The control box of a handheld rubber extruder sits against a round housing, 62 mm across. One plate at its back ties it there; we need 1,200 a year.

Measure from the middle of the box, at the height of the gun's axis. The box's steel ends are 61.6 mm apart inside, and the top of its removable bottom lies 26.8 mm down. Two M3 posts, 26.5 mm fore and aft, press the plate on the housing.

Heater leads come out of a housing window 38 mm high and 9.5 mm wide, centred 18 mm forward and 3 mm down. They are already in place when the box goes on. A 10 mm lamp, 19.5 mm back, hangs in the plate's plane down to 12 mm up, with its leads below it.

A terminal strip stands on the plate, with M2.5 screws 4.5 mm forward, 10 and 18 mm down. The drill shakes all this, at about 60 °C.

This plate holds the box and the terminals, and must keep its edges away from live leads. It is a flat laser-cut blank in 1.21 mm DC01, which welds to the box's steel ends and is powder coated with them.

It fills the 61.6 mm between the ends. Its top edge is 5 mm up, 7 mm below the lamp. Its lower edge stops 0.5 mm above the box's bottom, so that the bottom can slide in and out.

The opening for the heater leads has the window's own width and position. It reaches past the top edge and so is an open slot. A round notch, 9.5 mm across and 18.5 mm back, keeps the edge off the lamp's leads.

The posts' M3 threads pass through 3.4 mm holes. The strip's screws need more thread than the sheet has: 1.21 mm is under three turns of M2.5. So two 4.2 mm holes take clinch nuts.

CAD program (build123d, mm):

```python
"""Back plate. Welded between the box's ends; x points forward and y up, from the middle of the box at the height of the gun's axis."""

from build123d import *

BOX_X = 222
SHEET = 1.21
WINDOW_X = 240
WINDOW_Z = -3
WINDOW_L = 38
WINDOW_W = 9.525
LAMP_NOTCH_X = 203.5
LAMP_NOTCH_Z = 5.5
BOX_L, BOX_H, BOX_SCREW_SPAN = 64, 56, 53
BACK_PLATE_TOP = 5
BACK_PLATE_GAP = 0.5
STRIP_AT = (4.5, -14)
STRIP_PITCH = 8
CLINCH_D = 4.2

with BuildPart() as plate:
    with BuildSketch():
        with Locations((0, BACK_PLATE_TOP)):
            Rectangle(BOX_L - 2 * SHEET, BACK_PLATE_TOP + BOX_H / 2 - SHEET - BACK_PLATE_GAP, align=(Align.CENTER, Align.MAX))
        with Locations((WINDOW_X - BOX_X, WINDOW_Z)):  # for the leads
            SlotOverall(WINDOW_L, WINDOW_W, rotation=90, mode=Mode.SUBTRACT)
        with Locations((LAMP_NOTCH_X - BOX_X, LAMP_NOTCH_Z)):
            Circle(WINDOW_W / 2, mode=Mode.SUBTRACT)
        with GridLocations(BOX_SCREW_SPAN, 0, 2, 1):
            Circle(3.4 / 2, mode=Mode.SUBTRACT)
        with Locations(STRIP_AT), GridLocations(0, STRIP_PITCH, 1, 2):
            Circle(CLINCH_D / 2, mode=Mode.SUBTRACT)
    extrude(amount=SHEET)

result = plate.part
```
